A robot's screw drum turns on a fixed stub axle, which also holds the drive motor inside the drum and brings in its cable. The datum is the inner face of the beam that carries the axle: 8 mm thick, with an 18 mm hole and four countersunk M4 holes on a 29 mm circle. Going inward, two lip seals run on 25 mm, at 9.6 and 16.6 mm. A 6004 bearing (20 mm bore, 12 wide) sits from 23.5 to 35.5 mm and must locate the drum both ways against 750 N. Behind it comes the motor's bracket, 20 mm long, with a 20 mm bore and a 6 mm keyway, which reacts 16 N m. An M12 socket with a 7 mm tail enters from the beam's outside, and a 6 mm cable goes on from it. Gritty sewage reaches the first seal. Yearly need: 300.

Grit under a lip seal cuts a soft shaft, so I use 420 stainless, turned, then hardened and ground on the pilot, seal track and bearing journal.

The flange is 38 mm across and 6 mm thick, with the M4 threads in it, and a pilot centres it in the beam. A cone from 22.5 to 25 mm leads the seals on to their track without cutting them. The bearing sits between that cone's shoulder and a DIN 471 ring, so it locates the drum in both directions.

The 16 N m goes through a 6 × 6 × 14 key: 16 / 0.010 = 1,600 N on about 8 × 3 mm of straight flank in axle and bracket alike, 67 MPa. The seat is 3.5 mm deep on its middle line, but the round shaft leaves its sides only 3 mm. An 11 mm bore passes the cable and opens to 12 mm for the socket. The thin place is under the key, where 1 mm of wall is left, so the torque has to pass round the rest of the section.

The part in build123d (millimetres):

```python
"""Rear axle. Its bearing, between shoulder and DIN 471 ring, locates the drum."""

import math
from build123d import *

TUBE_L = 420
CONE_L = 80
DRUM_END = TUBE_L / 2 + CONE_L
SEAL_ID = 25
SEAL_LEAD = (22.5, 3.5)
B6004 = (20, 42, 12)
BEARING_AT = 11.5  # the bearing's depth inside the drum's end
SLIDE_FIT, CLIP_GROOVE = 0.02, (19, 1.3)  # a shaft's play in a bearing; groove of a DIN 471 ring on the rear axle
AXLE_FLANGE_D, AXLE_FLANGE_T, AXLE_PILOT, AXLE_PCD, AXLE_ROOT = 38, 6, 18, 29, 0.8
ADAPTER_HUB = 20
REAR_AXLE_BORE = 11
KEY_AT = 10  # the key's middle, from the bearing-side face of the motor's bracket
BEARING_Y = DRUM_END - BEARING_AT - B6004[2]
ADAPTER_Y = BEARING_Y - CLIP_GROOVE[1]
STRUT_Y = 302
STERN_PAD = 8
SOCKET_D = 12
SOCKET_TAIL = 7
UP = (0, 0, 1)
HANGS = (Align.CENTER, Align.CENTER, Align.MAX)


def polar(r, angle):
    return r * math.cos(math.radians(angle)), r * math.sin(math.radians(angle))


def circle_of(count, d, start=0):
    return [polar(d / 2, start + 360 * k / count) for k in range(count)]


def at_z(points, z):
    return [(x, y, z) for x, y in points]


def facing(points, out):
    """Places at these points, with z along out."""
    return [Plane(p, z_dir=out).location for p in points]


AXLE_SCREWS = circle_of(4, AXLE_PCD)


def drill(points, out, d, depth):
    with Locations(*facing(points, out)):
        Cylinder(d / 2, depth, align=HANGS, mode=Mode.SUBTRACT)


def turn(*profile, plane=Plane.XZ, mode=Mode.ADD):
    """Revolves a profile of (diameter, z) corners about the plane's y. A third number chamfers that corner; ("arc", diameter, z) is a point on an arc to the next."""
    steps = []
    for k, p in enumerate(profile):
        if p[0] == "arc":
            steps.append((Vector(p[1] / 2, p[2]), True))
        elif len(p) == 2:
            steps.append((Vector(p[0] / 2, p[1]), False))
        else:
            here = Vector(p[0] / 2, p[1])
            steps += [(here + (Vector(q[0] / 2, q[1]) - here).normalized() * p[2], False) for q in (profile[k - 1], profile[(k + 1) % len(profile)])]
    with BuildSketch(plane) as section:
        with BuildLine():
            for k, (point, on_arc) in enumerate(steps):
                after, arc_follows = steps[(k + 1) % len(steps)]
                if on_arc:
                    ThreePointArc(steps[k - 1][0], point, after)
                elif not arc_follows:
                    Line(point, after)
        make_face()
    revolve(section.sketch, Axis(plane.origin, plane.y_dir), mode=mode)


def stub_axle(pilot, shoulder, tip, stock):
    """z = 0 on the beam's inner face, the drum toward -z; the seals ride up a cone on to their track. stock: left on pilot, track and journal until the axle is hard."""
    spigot, track, journal = (d + 2 * stock for d in (AXLE_PILOT - 0.04, SEAL_ID, B6004[0] - SLIDE_FIT))
    bulge = AXLE_ROOT - polar(AXLE_ROOT, 45)[0]
    turn((0, pilot), (spigot, pilot, 0.5 + stock), (spigot, 0), (AXLE_FLANGE_D, 0, 0.4), (AXLE_FLANGE_D, -AXLE_FLANGE_T),
         (track + 2 * AXLE_ROOT, -AXLE_FLANGE_T), ("arc", track + 2 * bulge, -AXLE_FLANGE_T - bulge), (track, -AXLE_FLANGE_T - AXLE_ROOT),
         (track, shoulder + SEAL_LEAD[1] * (track - SEAL_LEAD[0]) / (SEAL_ID - SEAL_LEAD[0])), (SEAL_LEAD[0], shoulder), (journal, shoulder), (journal, tip, 0.8 + stock), (0, tip))
    drill(at_z(AXLE_SCREWS, 0), UP, 4, AXLE_FLANGE_T)


stock = 0.0

tip, clip = ADAPTER_Y - STRUT_Y - ADAPTER_HUB, (BEARING_Y - STRUT_Y, ADAPTER_Y - STRUT_Y)
with BuildPart() as part:
    stub_axle(STERN_PAD, DRUM_END - BEARING_AT - STRUT_Y, tip, stock)
    turn((CLIP_GROOVE[0], clip[0]), (SEAL_ID, clip[0]), (SEAL_ID, clip[1]), (CLIP_GROOVE[0], clip[1]), mode=Mode.SUBTRACT)
    drill([(0, 0, STERN_PAD)], UP, REAR_AXLE_BORE, STERN_PAD - tip)
    drill([(0, 0, STERN_PAD)], UP, SOCKET_D, SOCKET_TAIL + 2)
    with BuildSketch(Plane.YZ.offset(B6004[0] / 2 - 3.5)):  # seat of a DIN 6885 key 6 x 6 x 14
        with Locations((0, ADAPTER_Y - STRUT_Y - KEY_AT)):
            SlotOverall(14, 6, rotation=90)
    extrude(amount=6, mode=Mode.SUBTRACT)

result = part.part
```
